Two round buffers on a robot's lower arm strike ledges on the turret when the arm leans right back. Both need a flat seat between them and the arm's cast bosses. It should be a single piece, so that a buffer change can't leave one seat out, and it should carry a colour that marks the stop.

- Bosses: two, flush with each other, their centres 44 mm apart along the arm's width and 24 mm along its length.
- Each has an M12 thread in its middle. Each buffer is 38 mm across.
- The turret's ledges sweep past 2 mm above the bosses and must not touch this part.
- Sideways load: about 7.3 kN on each buffer, carried by the clamping of its M12 screw.
- Coolant mist. 200 a year.

The ledges leave 2 mm over the bosses, so thickness is the first decision: 1.5 mm DC01 sheet passes with 0.5 mm to spare.

The outline follows the neighbours. A 38 mm disc lies under each buffer and supports its whole foot. The centres are √(44² + 24²) = 50 mm apart, and a 26 mm wide waist joins the discs, with 4 mm fillets where they meet. The two screws stop the plate from turning.

The holes are 13.5 mm, clear of the M12 screws, because friction under the clamped buffers carries the blow and not the edge of a hole. The laser cuts outline and holes in one go. There is nothing to bend, and powder coating gives the colour and keeps off rust. Both faces of the two 38 mm discs are masked and stay bare: a powder coat creeps under a tight screw, and the clamping that holds the buffer against 7.3 kN would slacken. The bare faces lie shut between buffer and boss, and the colour shows on the waist and the rim.

The model, in build123d:

```python
"""Buffer plate."""

import math
from dataclasses import dataclass
from build123d import *

UP = (0, 0, 1)
LEFT = (0, 1, 0)
RIGHT = (0, -1, 0)
FRONT = (1, 0, 0)
PITCHES = {3: 0.5, 4: 0.7, 5: 0.8, 6: 1, 8: 1.25, 10: 1.5, 12: 1.75, 16: 2, 25: 1.5, 32: 1.5}  # the last two are conduit threads
CLEARANCE = {3: 3.4, 4: 4.5, 5: 5.5, 6: 6.6, 8: 9, 10: 11, 12: 13.5, 16: 18}
COUNTERBORE = {4: 8, 5: 10, 6: 11, 8: 15, 10: 18, 12: 20, 16: 32}


def on(way, x=0, y=0, z=0, side=None):
    """The plane through a point that looks the given way."""
    return Plane((x, y, z), x_dir=side or (LEFT if way[0] else FRONT), z_dir=way)


def outline(*points):
    """A polygon; a third number rounds that corner."""
    with BuildSketch() as sketch:
        Polygon(*[p[:2] for p in points], align=None)
        for u, v, radius in (p for p in points if len(p) > 2):
            fillet(sketch.vertices().sort_by_distance((u, v, 0))[0], radius)
    return sketch.sketch


def spun(*points, at=Plane.XY):
    """A half section of (radius, z) points, revolved about the normal of a plane."""
    with BuildPart() as part:
        revolve(Plane.XZ * outline(*points), Axis.Z)
    return part.part.moved(at.location)


@dataclass(frozen=True)
class Holes:
    """Like holes under a face. kind: drill, ream or tap. sunk: height of the head's counterbore over the face."""

    face: Plane
    spots: tuple
    d: float
    depth: float
    kind: str = "drill"
    through: bool = True
    sink: float = 0
    sunk: float = 0
    above: float = 0  # how far cast or curved metal may stand over the face
    run_on: float = 1  # how far the drill goes past the reamer in a blind hole
    tip: float = 140  # the angle of the drill's point

    @property
    def drilled(self):
        """Diameter and full depth of the drill."""
        if self.kind == "tap":
            return round(self.d - PITCHES[self.d] + 0.01, 1), self.depth + 2.5 * PITCHES[self.d] * (not self.through)
        return self.d - 0.2 * (self.kind == "ream"), self.depth + self.run_on * (self.kind == "ream" and not self.through)

    def places(self):
        return [self.face.location * Pos(u, v) for u, v in self.spots]

    def tools(self):
        top, r, (core, deep) = self.sunk or self.above, self.d / 2, self.drilled
        mouth = [(self.sink / 2, top), (self.sink / 2, 0), (r, 0)] if self.sunk else [(r, top)]
        run_on = [(core / 2, -self.depth), (core / 2, -deep)] if deep > self.depth else []
        tip = 0 if self.through else core / 2 / math.tan(math.radians(self.tip / 2))
        tool = spun((0, top), *mouth, (r, -self.depth), *run_on, (0, -deep - tip))
        return [tool.moved(place) for place in self.places()]

    def threads(self):
        ends = [(tuple(p.position), tuple((p * Pos(0, 0, -self.depth)).position)) for p in self.places()]
        return [{"male": False, "d": self.d, "pitch": PITCHES[self.d], "from": a, "to": b} for a, b in ends]


def tapped(face, spots, m, depth, through=False, **more):
    return Holes(face, spots, m, depth, "tap", through, **more)


def clear(seat, spots, m, grip, sunk=0):
    """Clearance holes under the face on which the heads bear."""
    return Holes(seat, spots, CLEARANCE[m], grip, sink=COUNTERBORE[m] if sunk else 0, sunk=sunk)


def machine(*cuts):
    """Takes these features out of the piece that is being built."""
    for cut in cuts:
        add(cut.tools(), mode=Mode.SUBTRACT)


def fold(place, folds, t, r):
    """Adds bends and legs to the panel at this place in the piece that is being built."""
    for f in folds:
        edge = place * f.root() * Plane.YZ.location * outline((-f.width / 2, 0), (f.width / 2, 0), (f.width / 2, t), (-f.width / 2, t))
        hinge = Axis((0, 0, r + t) if f.up else (0, 0, -r), RIGHT if f.up else LEFT).located(place * f.root())
        revolve(edge, hinge, 90)
        panel = place * f.panel(t, r)
        extrude(panel * outline((0, -f.width / 2), (f.leg, -f.width / 2), (f.leg, f.width / 2), (0, f.width / 2)), t)
        fold(panel, f.folds, t, r)


BUFFER = 38
ARM_NEAR = -85
BUFFER_SPOTS, BUFFER_SEAT, BUFFER_THREAD = ((6, 180), (-38, 156)), ARM_NEAR + 3, 22
BUFFER_HOLES = tapped(on(LEFT, y=BUFFER_SEAT), tuple((x, -z) for x, z in BUFFER_SPOTS), 12, BUFFER_THREAD, through=True)
THIN = 1.5
BUFFER_PLATE_HOLES = clear(on(UP, z=THIN), BUFFER_HOLES.spots, 12, THIN)


def buffer_plate_outline():
    """The waisted link under the arm's two buffers."""
    with BuildSketch() as link:
        with BuildLine():
            waist = Line(*BUFFER_HOLES.spots)
        SlotArc(waist, 26)
        with Locations(*BUFFER_HOLES.spots):
            Circle(BUFFER / 2)
        fillet(link.vertices().filter_by(lambda v: v.distance_to(waist @ 0.5) < BUFFER / 2), 4)
    return link.sketch


panel = Plane.XY
sketch = buffer_plate_outline()
t = THIN
r = 0
folds = ()
cuts = (BUFFER_PLATE_HOLES,)

with BuildPart() as sheet:
    extrude(panel * sketch, t)
    fold(panel.location, folds, t, r)
    machine(*cuts)

result = sheet.part
```
